Background: a mower's track unit hangs on a square tube, 60 mm across with 4 mm walls, which is bolted sideways to the frame. Tightening the bolts would pull the tube's walls together. This piece prevents that.

What it has to do:
- Pass an M16 bolt with normal clearance.
- Fit through 30 mm holes in both walls and become part of the tube.
- Carry a bolt force of about 80 kN from one side of the tube to the other.
- Leave both sides of the tube flat. The frame lies on one, a 30 mm washer on the other.
- Keep water out of the tube at the holes.

Six go into each machine, 1,500 a year.

The bolt force has to bypass the thin walls, so the piece is a thick round sleeve exactly as long as the tube is wide, 60 mm. It is turned from S235 bar, which welds easily. The bore is 17.5 mm and the outside 29.8 mm, 0.2 mm under the hole.

Each end has a 2 mm chamfer. The weld to the tube lies in it and is dressed flush, which seals the hole and leaves the side flat.

The body has 457 mm² of steel, so 80 kN makes 175 MPa, below the 225 MPa yield of S235 bar this thick. Inside the chamfers the bare end ring has only 282 mm² and would see 284 MPa. The welds must therefore fill the chamfers completely, because they share the load at the ends.

The model, in FreeCAD:

```python
"""Beam sleeve. Keeps a mounting bolt from crushing the beam; the welds lie in its chamfers and are dressed flush."""

import FreeCAD as App
import Part
from FreeCAD import Vector

CLEAR = {3: 3.4, 4: 4.5, 5: 5.5, 6: 6.6, 8: 9, 10: 11, 12: 13.5, 16: 17.5}  # clearance holes
BEAM = 60
SLEEVE_D = 30

bore, r = CLEAR[16] / 2, SLEEVE_D / 2 - 0.1

sleeve = Part.makeCylinder(r, BEAM)
sleeve = sleeve.makeChamfer(2, [e for e in sleeve.Edges if isinstance(e.Curve, Part.Circle)])

result = sleeve.cut(Part.makeCylinder(bore, BEAM + 2, Vector(0, 0, -1)))
Part.show(result)
```
